Background: a light four-wheel robot turns on the spot by dragging its wheels sideways, on smooth floors, mats and short carpet. This part is what touches the floor.

Requirements:
- Running diameter 70 mm, which sets the robot's speed and height.
- It fits a hard plastic rim, 18.4 mm wide and 62 mm across at the edges, rising at 1° a side towards the middle. There the rim has a ridge 0.6 mm high, 2 mm wide on top and 3.2 mm at its base.
- It must not slip on the rim at the motor's stall torque of 0.08 N m, nor walk off under 1.2 N sideways.
- Wheel load is 2.3 N, at most 3.9 N.
- It should grip well and run without a rumble.
- A helper changes it by hand, without glue.
- 20,000 a year.

Grip on smooth floors and a glueless fit both point to a soft, stretchy ring, so I press it in natural rubber.

The bore is 0.7 mm a side under the rim. The wall under the ribs is drawn 3.4 mm thick, but only 2.7 mm is left once the tread is moulded small enough to run at 70 mm. With a modulus near 2 MPa, the stretch then presses the ring on with about 2π × 18 × 2 × 0.023 × 2.7 = 14 N. At a friction of 0.5 that holds 7 N, against 2.6 N at stall. A groove over the rim's ridge stops it walking sideways, and it is shallow enough to strip off the mould's core.

The ring is 18 mm wide. Its 92 cross ribs are 1.2 mm high with 0.5 mm lands. At 2.4 mm pitch the wheel drops only 2.4²/(8 × 35) = 0.02 mm between ribs, so it runs smoothly. Both shoulders are bevelled, and the mould parts at one. Stretching adds about 1.3 mm to the drawn 70 mm, which the mould must allow for: the tread has to leave it at 68.7 mm, with the bore as drawn.

CAD program (build123d, mm):

```python
"""Tyre."""

import math
from build123d import *

DRAFT = 1
SLOPE = math.tan(math.radians(DRAFT))
TYRE_D = 70
RIM_D = 62
RIM_W = 18.4
BEAD_W, BEAD_TOP, BEAD_H = 3.2, 2, 0.6
TYRE_W, RIBS, RIB_H, RIB_LAND = 18, 92, 1.2, 0.5
SHOULDER_W, SHOULDER_H = 1.5, 0.9  # the bevel at the ribs' ends
TYRE_GRIP = 0.7  # a side: the bore is moulded 2% under the rim


def polar(radius, angle):
    return radius * math.cos(angle), radius * math.sin(angle)


def tyre_seat(width):
    """The rim's outside over that width, as (radius, z): drafted both ways from the bead."""
    half = [(RIM_D / 2 + (RIM_W / 2 - z) * SLOPE + high, z) for z, high in ((BEAD_TOP / 2, BEAD_H), (BEAD_W / 2, 0), (width / 2, 0))]
    return [(r, -z) for r, z in half[::-1]] + half


# The tread is drawn as it runs and the bore as it is moulded, so that it grips the rim
tip, root, step = TYRE_D / 2, TYRE_D / 2 - RIB_H, 2 * math.pi / RIBS
land = RIB_LAND / TYRE_D
rib = [(tip, -land), (tip, land), (root, step / 2 - land), (root, step / 2 + land)]
with BuildPart() as tyre:
    with BuildSketch():
        Polygon(*[polar(r, k * step + angle) for k in range(RIBS) for r, angle in rib], align=None)
    extrude(amount=TYRE_W / 2, both=True)
    # The bore, and the bevel on each shoulder
    with BuildSketch(Plane.XZ):
        Polygon((0, -TYRE_W / 2), *[(r - TYRE_GRIP, z) for r, z in tyre_seat(TYRE_W)], (0, TYRE_W / 2), align=None)
        Polygon((tip - SHOULDER_H, TYRE_W / 2), (tip + SHOULDER_H, TYRE_W / 2 - 2 * SHOULDER_W), (tip + SHOULDER_H, TYRE_W / 2), align=None)
        mirror(about=Plane.XZ)
    revolve(axis=Axis.Z, mode=Mode.SUBTRACT)

result = tyre.part
```
